A 0.65 kg battery pack lies in a bay of a robot mower's chassis and must stay there when somebody turns the mower over and sets it down hard. Take 20 times its weight, 130 N, upward. Design what holds it down.

The pack is 96 mm long in the direction that matters, with a flat top. Beyond its ends stand two posts, 124 mm apart and centred on the pack, 8.5 mm across, with holes for 3.9 mm thread-forming screws. Their tops are 2 mm higher than the pack. Two foam pads, 20 × 20 × 3 mm, go on the pack 28 mm either side of its middle. About 15 mm is free beyond each post. It is dry in there, though damp air gets in. 30,000 a year.

Two posts and a flat top ask for a straight strip: 142 × 20 × 2 mm, blanked from stainless 304 with both holes in the same stroke. It needs no bend, because the post tops already leave 2 mm over the pack, which squeezes the 3 mm pads by a third.

The thickness comes from the hard landing. Each pad pushes 65 N at 34 mm from its post, so the strip bends with 65 × 34 / 13.3 = 166 MPa, under the roughly 210 MPa at which 304 yields. At 1.5 mm it would see 295 MPa and stay bent.

The strip is as wide as the pads. The holes are 4.8 mm, loose on the 3.9 mm screws, to take up the spread of two moulded posts. Corners are rounded to 4 mm, to spare hands and leads.

CAD program (build123d, mm):

```python
"""Battery strap."""

import math
from build123d import *

SIDES = (-1, 1)  # the strap's two ends


def tan(degrees):
    return math.tan(math.radians(degrees))


def rect(u0, u1, v0, v1, r=0):
    return [(u0, v0, r), (u1, v0, r), (u1, v1, r), (u0, v1, r)]


PLAY = 4.8
STRAP_Y = 62
STRAP_T = 2
STRAP = rect(-10, 10, -71, 71, 4)
SUB = Mode.SUBTRACT


def bends_of(corners):
    """Each corner's place, the directions into and out of it, and its angle."""
    spots = [Vector(*c[:2]) for c in corners]
    ways = [(b - a).normalized() for a, b in zip(spots, spots[1:] + spots[:1])]
    return [(spot, a, b, math.atan2(a.cross(b).Z, a.dot(b))) for spot, a, b in zip(spots, ways[-1:] + ways, ways)]


def set_in(corners, inset):
    """The corners of an outline that is set in all round."""
    bends = bends_of(corners)
    hand = math.copysign(1, sum(turn for *_, turn in bends))
    radii = [max(c[2] - inset * hand * math.copysign(1, turn), 0.4) if len(c) > 2 and c[2] else 0 for c, (*_, turn) in zip(corners, bends)]
    return [(*tuple(spot + Vector(0, 0, hand).cross(a + b) * (inset / (1 + a.dot(b))))[:2], r) for (spot, a, b, _), r in zip(bends, radii)]


def outline(corners, height=0, inset=0, plane=Plane.XY):
    """A sketch of straight lines and tangent arcs."""
    corners, runs = set_in(corners, inset), []
    for (*_, r), (spot, a, b, turn) in zip(corners, bends_of(corners)):
        tip, leg = spot + Vector(0, 0, height), r * abs(math.tan(turn / 2))
        runs.append([tip - a * leg, tip + (b - a).normalized() * r * (1 / math.cos(turn / 2) - 1), tip + b * leg] if r else [tip])
    edges = []
    for run, following in zip(runs, runs[1:] + runs[:1]):
        if len(run) > 1:
            edges.append(Edge.make_three_point_arc(*map(plane.from_local_coords, run)))
        edges.append(Edge.make_line(plane.from_local_coords(run[-1]), plane.from_local_coords(following[0])))
    return Face(Wire(edges))


def peg(at, d, start, end, draft=0, plane=Plane.XY):
    """A round boss or hole of diameter d at start, narrowing toward end by the draft."""
    base = Plane(plane.from_local_coords((*at, start)), x_dir=plane.x_dir, z_dir=plane.z_dir * math.copysign(1, end - start))
    length = abs(end - start)
    return Solid.make_cone(d / 2, d / 2 - length * tan(draft), length, base) if draft else Solid.make_cylinder(d / 2, length, base)


with BuildPart() as strap:
    extrude(outline(STRAP), STRAP_T)
    add([peg((0, side * STRAP_Y), PLAY, 0, STRAP_T) for side in SIDES], mode=SUB)

result = strap.part
```
